We need the part that closes a front corner of the station's welded base from below and passes the machine's weight to a levelling foot or a castor.

Measure from the corner's outer front edge, inward and backward. A 5 mm skirt runs along the front, another along the outer side. A parallel 8 mm rib stands 156 to 164 mm inward. All three end flush at the part's upper face and are welded to it. The M20 foot stem is 60 mm in and 32 mm back, with a weld nut on top and a lock nut below. The castor's M12 stem is 45 mm in and 188 mm back; its swivel race, 68 mm across, bears on the underside.

The foot carries up to 3 kN, the castor 2 kN. The opposite corner is the mirror image. 600 a year, indoors, coated after welding.

A flat plate does this, laser cut from S235 so that it welds to the frame. It measures 168 x 245 mm: flush with both skirts, 4 mm past the inner rib to leave a ledge for the weld, and 23 mm past the castor's race.

The thickness is 12 mm. That gives the castor's M12 a full diameter of thread in the plate itself, so it needs no nut. It also carries the foot: 3 kN between rib and skirt, 151 mm apart, bends the plate with 3000 × 96 × 55/151 = 105 N m. Over a strip 100 mm wide, less the 22 mm hole, that is 56 MPa.

There are no bends, countersinks or one-sided features, so the same plate turned over fits the other corner. The outline's edges are broken by 0.3 mm, because paint pulls thin on a sharp edge. The holes' edges stay as cut: they lie under the foot's nuts and round the castor's stem.

The part in CadQuery (millimetres):

```python
"""Front foot plate, as it lies in the right corner.

The corner's outer front edge is at x = 400, y = -920; inward is -x, backward +y and up +z, with z = 0 at half the thickness.
"""

import cadquery as cq

CLEAR = {3: 3.4, 4: 4.5, 5: 5.5, 6: 6.6, 8: 9, 10: 11, 12: 13.5, 20: 22}
DECK_HALF = 400
DECK_FRONT = -920
EDGE_BREAK = 0.3  # cut edges of plates that don't go in the tumbler are brushed off so, before the coat
PAD_PLATE_T = 12
FRONT_PLATE = (150, 245)
FRONT_FOOT = (340, -888)
FRONT_CASTOR = (355, -732)
FOOT_THREAD = 20
CASTOR_STEM = 12

xs = (DECK_HALF - FRONT_PLATE[0] - 18, DECK_HALF)
ys = (DECK_FRONT, DECK_FRONT + FRONT_PLATE[1])
foot = FRONT_FOOT
castor = FRONT_CASTOR

part = (
    cq.Workplane("XY", origin=(xs[0], ys[0], -PAD_PLATE_T / 2))
    .box(xs[1] - xs[0], ys[1] - ys[0], PAD_PLATE_T, centered=False)
    .faces("|Z")
    .edges()
    .chamfer(EDGE_BREAK)
    .faces(">Z")
    .workplane(origin=(0, 0, 0))
    .pushPoints([foot])
    .hole(CLEAR[FOOT_THREAD])
    .faces(">Z")
    .workplane(origin=(0, 0, 0))
    .pushPoints([castor])
    .hole(CASTOR_STEM)
)

result = part
```
